Red digits and four setting keys sit in the top of a servo drive's front. They need a hinged cover that guards the keys and lets the digits be read. In mm: x from the left side, y from the front, z up.

- Opening in the shell: 45 wide, open at the top and both sides, z 139.8 to 167, floor at y 3.65. Outward of x 1.75 and 43.25 a pocket for each ear runs back to y 10.25, from z 160.4 up; above z 162.8 its back slants to y 13.75 at the top.
- Hinge pins on the shell: 3.2 diameter, axis y 7, z 164. They point outward from collar faces at x 1.15 and 43.85, and end at x 0.05 and 44.95.
- Digits: 31 x 10 around x 22.5, z 155.5. Key tips at x 12 to 33, y 2.5, z 145.5. Beside them, at x 6.2 and 38.8, two screw heads stand to y 2.05.
- Opens by one finger to 130° and stays where it is left.
- May stand forward to y -6.
- Flame-retardant; cabinet air at 40 °C. One per drive, 20,000 drives a year.

The cover must be clear enough to read through and springy enough to snap on, which points to polycarbonate, here a V0 grade. It is moulded in one piece, with a slide for each hinge eye.

The front is 1.5 mm thick and lies at y -1 to 0.5, at rest 2 mm from the key tips and 1.55 mm from the screw heads. Alone, that would not guard the keys from a firm knock: taken as a strip 42 mm long and 27 mm wide, held at the cheeks, a plain front bends 1 mm for each 12 N or so, and about 20 N in the middle reaches them. So three upright ribs behind the front, 0.8 mm thick, stand between the keys at x 15.5, 22.5 and 29.5, from z 141 to 148. They reach back to y 3.4 and land on the recess floor after a quarter of a millimetre. The widest span left at the keys is 14 mm, from a cheek to the first rib. There a strip only as high as the ribs, 7 mm, bends 1 mm for each 80 N or so: 40 N moves it 0.25 + 0.5 mm, and leaves 1.25 mm to the keys. Side cheeks reach back to y 3.4, a quarter of a millimetre off the recess floor.

Two ears carry 3.4 mm eyes. They stand slightly closer together than the collars, which spread each ear by about 0.3 mm; that friction holds the window open. To fit it, each ear must spring some 1.4 mm over its pin. Both the snap and the lasting friction need testing, as polycarbonate relaxes.

A tab 10.5 mm wide stands 3 mm forward at the lower right for the finger.

CAD program (CadQuery, mm):

```python
"""Window."""

import cadquery as cq

NOSE_W = 45
DRIVE_H = 167
SHELL_DRAFT = 0.55
PANEL_H = 1
WINDOW_Z = 140
WINDOW_T = 1.5
WINDOW_DEPTH = 3.4
HINGE_Y = 7
HINGE_Z = 164
EAR_R = 3
EYE_D = 3.4
TAB_X, TAB_Z, TAB_OUT = (33.5, 44), (139, 143), 3
RIB_X, RIB_Z, RIB_T = (15.5, 22.5, 29.5), (141, 148), 0.8  # between the keys


def panel(x0, x1, z0, z1, y, facing):
    """A rectangle across the drive at y, facing the front (-1) or the back (1)."""
    plane = cq.Plane(
        origin=((x0 + x1) / 2, y, (z0 + z1) / 2), xDir=(1, 0, 0), normal=(0, facing, 0)
    )
    return cq.Workplane(plane).rect(x1 - x0, z1 - z0)


front, depth = -PANEL_H, HINGE_Y + EAR_R + PANEL_H
body = panel(0, NOSE_W, WINDOW_Z, DRIVE_H, front, 1).extrude(depth, taper=SHELL_DRAFT)
recess = panel(
    WINDOW_T - 0.1, NOSE_W - WINDOW_T + 0.1, WINDOW_Z - 1, DRIVE_H + 1, front + depth, -1
).extrude(depth - WINDOW_T, taper=SHELL_DRAFT)
body = body.cut(recess)

# cheeks, and ears round the hinge
cheeks = (
    cq.Workplane("YZ")
    .moveTo(WINDOW_DEPTH, WINDOW_Z - 1)
    .lineTo(12, WINDOW_Z - 1)
    .lineTo(12, DRIVE_H)
    .lineTo(HINGE_Y, DRIVE_H)
    .lineTo(HINGE_Y, HINGE_Z + EAR_R - 0.1)
    .threePointArc((HINGE_Y + EAR_R - 0.1, HINGE_Z), (HINGE_Y, HINGE_Z - EAR_R + 0.1))
    .lineTo(WINDOW_DEPTH, HINGE_Z - EAR_R)
    .close()
    .extrude(NOSE_W)
)
eye = cq.Workplane("YZ").center(HINGE_Y, HINGE_Z).circle(EYE_D / 2).extrude(NOSE_W)
body = body.cut(cheeks).cut(eye)

body = body.union(panel(*TAB_X, *TAB_Z, front, -1).extrude(TAB_OUT, taper=3))

# ribs that land on the recess floor before the front reaches the keys
for x in RIB_X:
    rib = panel(x - RIB_T / 2, x + RIB_T / 2, *RIB_Z, 0, 1)
    body = body.union(rib.extrude(WINDOW_DEPTH, taper=SHELL_DRAFT))

result = body
```
